The hand-cranked worm shaft of a rotary table pushes endways inside a steel sleeve. A washer has to take that push in one direction. Distances are from the shaft's shoulder.

- Shaft: hardened steel, 23.96 mm journal; shoulder 31 mm across with a 0.5 mm chamfer.
- Sleeve: a flat face 3 mm from the shoulder, with a 25 mm hole for the shaft. The chamber in front of it is 46 mm in bore, and the washer goes in through it.
- Thrust: 1.7 kN when the worm alone holds the work.
- Motion: slow turning by hand, both ways.
- Oil: a few drops by hand, arriving along the shaft through the 25 mm hole.
- Need: 120 a year.

Without a washer the shaft's shoulder would turn directly on the sleeve, steel on steel with only a few drops of oil. A loose ring of CuSn12 puts bronze against steel on both faces, whichever one slips. It is turned from cast bar.

The 3 mm thickness fills the space between shoulder and sleeve. The outside is 42 mm, well beyond the 31 mm shoulder. Inside the chamfers the shoulder presses with 1,700 N / 208 mm² = 8.2 MPa, which slow-turning tin bronze carries easily. The outside still has 2 mm all round in the chamber.

The bore is 24.2 mm, about 0.12 mm clear of the journal on each side. The washer can then lie flat without being steered by the shaft, and oil creeping along the journal gets through to the shoulder. All edges are chamfered 0.5 mm.

CAD program (CadQuery, mm):

```python
"""Thrust washer."""

import cadquery as cq

JOURNAL = 24
THRUST_T = 3

result = (
    cq.Workplane("XY")
    .circle(42 / 2)
    .circle((JOURNAL + 0.2) / 2)
    .extrude(THRUST_T)
    .edges("%CIRCLE")
    .chamfer(0.5)
)
```
